- Holds a round milk tank upright on a bench machine. The tank must stay put while its tap is worked and lift out for washing.
- Datum: the flat top of the seat below, 64 mm across, with three M5 threads at radius 26 mm, at 60°, 180° and 300°.
- The tank stands on a thin sheet ring of 156 mm outside diameter. The ring's lower edge must be 9 mm above the datum.
- The tank's belly spreads out over the ring from about 38 mm up.
- The tap's pipe leaves through the ring at 180°; its lowest point is at 22 mm.
- Load: 70 N of milk, plus the tank. Wet surroundings.
- Yearly number: 1,500.

The ring needs support at its edge only, so I use a small hub with three arms in place of a full plate. It is a grey iron sand casting, painted. The arms lie at 0°, 120° and 240°, which keeps them clear of the pipe at 180°.

Each arm ends in a lug 15 mm wide and 22 mm high, reaching out to radius 87 mm. The lugs stand 13 mm above the ring's lower edge and stay under the belly.

The ring's seat is turned at 9 mm height to 157 mm diameter, 1 mm over the ring. Its centre is shifted 0.8 mm toward the lug at 240°, where an M5 set screw enters at 14.5 mm. The screw presses the ring against the other two lugs, which are then only about 0.1 mm away. One screw therefore clamps and locates the tank.

Three 5.5 mm holes with 10 mm counterbores take the screws into the seat.

CAD program (FreeCAD, mm):

```python
"""Cradle."""

import math
import FreeCAD as App
import Part
from FreeCAD import Vector

STOCK = 2  # on cast faces that are machined
RING_R = 78
RING_Z = 352
CRADLE_Z = 343
LUG_OUT, LUG_W, LUG_H, LUG_SCREW, SEAT_RING = 87, 15, 22, 14.5, 2 * RING_R + 1
SEAT_OFF = 0.8  # toward the screw, which presses the ring against the other two lugs

Z_AXIS = Vector(0, 0, 1)


def polar(r, angle, z=0):
    return Vector(r * math.cos(math.radians(angle)), r * math.sin(math.radians(angle)), z)


CRADLE_SCREWS = [(26, a) for a in (60, 180, 300)]


def prism(points, direction):
    return Part.Face(Part.makePolygon(points + points[:1])).extrude(direction)


def cradle_casting():
    deck = RING_Z - CRADLE_Z + STOCK
    arm_section = prism([
        Vector(0, LUG_W / 2 + 0.4, -STOCK),
        Vector(0, LUG_W / 2 - 0.4, LUG_H),
        Vector(0, -LUG_W / 2 + 0.4, LUG_H),
        Vector(0, -LUG_W / 2 - 0.4, -STOCK),
    ], Vector(LUG_OUT + 1, 0, 0))
    top_edges = [
        e for e in arm_section.Edges
        if e.CenterOfMass.z > LUG_H - 0.01 and e.Length > LUG_OUT
    ]
    arm_section = arm_section.makeFillet(5, top_edges)

    arm = prism([
        Vector(20, -LUG_W, -STOCK),
        Vector(LUG_OUT, -LUG_W, -STOCK),
        Vector(LUG_OUT - 0.7, -LUG_W, LUG_H + 5),
        Vector(RING_R - 1.5, -LUG_W, LUG_H + 5),
        Vector(RING_R - 2, -LUG_W, deck),
        Vector(20, -LUG_W, deck),
    ], Vector(0, 2 * LUG_W, 0))
    corner = Vector(RING_R - 2, 0, deck)
    lug_root = [e for e in arm.Edges if e.CenterOfMass.distanceToPoint(corner) < 0.01]
    arm = arm.makeFillet(2, lug_root).common(arm_section)

    cradle = Part.makeCone(34, 33.5, deck + STOCK, Vector(0, 0, -STOCK))
    rim = [e for e in cradle.Edges if e.CenterOfMass.z > deck - 0.01]
    cradle = cradle.makeFillet(2, rim)
    for angle in (0, 120, 240):
        cradle = cradle.fuse(arm.rotated(Vector(0, 0, 0), Z_AXIS, angle))
    return cradle.removeSplitter()


machined_bottom = Part.makeBox(
    3 * LUG_OUT, 3 * LUG_OUT, 2 * STOCK,
    Vector(-1.5 * LUG_OUT, -1.5 * LUG_OUT, -2 * STOCK),
)
seat_center = polar(SEAT_OFF, 240, RING_Z - CRADLE_Z)
ring_seat = Part.makeCylinder(SEAT_RING / 2, LUG_H, seat_center).cut(
    Part.makeCylinder(SEAT_RING / 2 - 14, LUG_H, seat_center)
)
screw_holes = [Part.makeCylinder(5.5 / 2, 15, polar(r, a)) for r, a in CRADLE_SCREWS]
screw_heads = [Part.makeCylinder(10 / 2, 5, polar(r, a, 7)) for r, a in CRADLE_SCREWS]
lug_hole = Part.makeCylinder(5 / 2, 12, polar(RING_R - 1, 240, LUG_SCREW), polar(1, 240))

result = cradle_casting()
for tool in [machined_bottom, ring_seat, *screw_holes, *screw_heads, lug_hole]:
    result = result.cut(tool)
result = result.removeSplitter()
Part.show(result)
```
